A vacuum gripper hangs from a robot's wrist on a round aluminium post, 45 mm across with a 5 mm wall. This piece joins the post to the robot's flange, which follows ISO 9409-1-63-4-M6: an 80 mm face, a 40 mm centring recess 6 mm deep, four M6 threads 12 mm deep on a 63 mm circle, and a 6 mm dowel on the same circle midway between two of them. The screws go in from the gripper's side. Carton and gripper pull with 395 N when lifted hard. An emergency stop pushes 350 N sideways at the carton's middle, 450 mm below the face. The gripper must go back in the same position after service. 150 a year are needed.

A stop bends the joint with 350 × 0.45 = 158 Nm. The four screws sit 22 mm either side of the middle, so each sees about 1.8 kN, well within an M6.

The piece is turned from 6061-T6 hollow bar in two chuckings, as nearly every feature is round. It can be welded to the aluminium post. A 5 mm pilot, 39.96 mm across, centres it in the robot's recess without touching bottom. On the other side a 4 mm spigot of 34.7 mm holds the post central while it is welded.

The disc is 80 mm across and 14 mm thick, so an M6 × 25 screw has 11 mm in the robot's thread. The screw heads clear the post by 4 mm, which is the room for the weld. A 6.1 mm hole takes the dowel and fixes the angle. The bore is 30 mm.

CAD program (OpenSCAD, mm):

```openscad
// Post flange.

$fn = 180;

CLEAR = 6.6;  // M6
SLIP = 0.04;
LEAD = 0.5;
TOOL_FACE = 80;
TOOL_PCD = 63;
TOOL_PILOT = 40;
TOOL_BORE = 30;
TOOL_SCREWS = 4;
TOOL_DOWEL = 6;
POST = [45, 5];
POST_FLANGE_T = 14;
RIM_CHAMFER = 3;
SPIGOT = 4;
PILOT_H = 5;
eps = 0.5;

// Children on a bolt circle; start is in steps from +x.
module bolt_circle(diameter, count, start = 0.5) {
    for (k = [0 : count - 1])
        rotate([0, 0, (k + start) * 360 / count])
            translate([diameter / 2, 0, 0])
                children();
}

module drill(d, depth) {
    translate([0, 0, -depth - eps])
        cylinder(d = d, h = depth + 2 * eps);
}

module post_flange_profile() {
    pilot = (TOOL_PILOT - SLIP) / 2;
    seat = POST[0] / 2 - POST[1] - 0.15;
    bore = TOOL_BORE / 2;
    face = TOOL_FACE / 2;
    bottom = -POST_FLANGE_T - SPIGOT;

    polygon([
        [bore, bottom + LEAD],
        [bore + LEAD, bottom],
        [seat - LEAD, bottom],
        [seat, bottom + LEAD],
        [seat, -POST_FLANGE_T],
        [face - RIM_CHAMFER, -POST_FLANGE_T],
        [face, -POST_FLANGE_T + RIM_CHAMFER],
        [face, -LEAD],
        [face - LEAD, 0],
        [pilot, 0],
        [pilot, PILOT_H - LEAD],
        [pilot - LEAD, PILOT_H],
        [bore + LEAD, PILOT_H],
        [bore, PILOT_H - LEAD]
    ]);
}

module post_flange_holes() {
    bolt_circle(TOOL_PCD, TOOL_SCREWS)
        drill(CLEAR, POST_FLANGE_T);
    translate([TOOL_PCD / 2, 0, 0])
        drill(TOOL_DOWEL + 0.1, POST_FLANGE_T);
}

difference() {
    rotate_extrude()
        post_flange_profile();
    post_flange_holes();
}
```
